A greeter robot needs a column between its waist and its shoulder bar, 150 a year. It stands on a flat 4 mm steel flange with a 50 mm hole, and its top carries a flat steel bar, 102 mm deep front to back, with a 42 mm hole on the same axis. The two faces are parallel and 221 mm apart. The bar's front and back edges are folded down, 120 mm wide: they reach 38 mm below the column's top, and their inner faces lie 47 mm from the axis. All cables for arms, head and screen climb between those holes and must stay enclosed. Six M6 cap screws on a 140 mm circle round the foot must stay within reach of a key. It must bear a 40 N push 274 mm above the foot, together with 16 N m from both arm drives in the same direction. It works indoors.

The cables decide the size, and the load hardly matters. I take 60 × 60 × 2 mm square tube in S235, which leaves 56 mm inside and so clears the 50 mm hole below.

The load at the foot is 40 × 0.274 + 16 = 27 N m. With a section modulus of about 8,500 mm³ that is some 3 MPa, so a thicker wall would only add weight.

The corners reach about 41 mm from the axis and the M6 heads begin at 65, so a key gets past. Flat sides stand square on flange and bar, and give straight lines for welding. At the top, the bar's folded edges leave only 17 mm in front of and behind the tube, too little for a MIG torch, so there only the left and right sides are welded, 52 mm each. With a throat of 1.4 mm these two seams have a section modulus of 2 × 1.4 × 52² / 6 = 1,260 mm³. The load there is 40 × 0.053 + 16 = 18 N m, which makes some 14 MPa, so they are enough.

The piece is one saw cut at each end, 221 mm apart, with no holes. It is coated after welding, together with its neighbours.

The part in build123d (millimetres):

```python
"""Spine."""

from build123d import *

BAR_T = 4
WAIST_Z = 864
WAIST_T = 6
SPINE = 60
SPINE_WALL = 2
SPINE_R = 4
YOKE_Z = 1095
FLANGE_Z = WAIST_Z + WAIST_T
SPINE_Z = FLANGE_Z + BAR_T
size = SPINE
wall = SPINE_WALL
r = SPINE_R
start = 0
end = YOKE_Z - SPINE_Z

with BuildPart() as tube:
    with BuildSketch(Plane.XY.offset(start)):
        RectangleRounded(size, size, r)
        RectangleRounded(size - 2 * wall, size - 2 * wall, r - wall, mode=Mode.SUBTRACT)
    extrude(amount=end - start)

result = tube.part
```
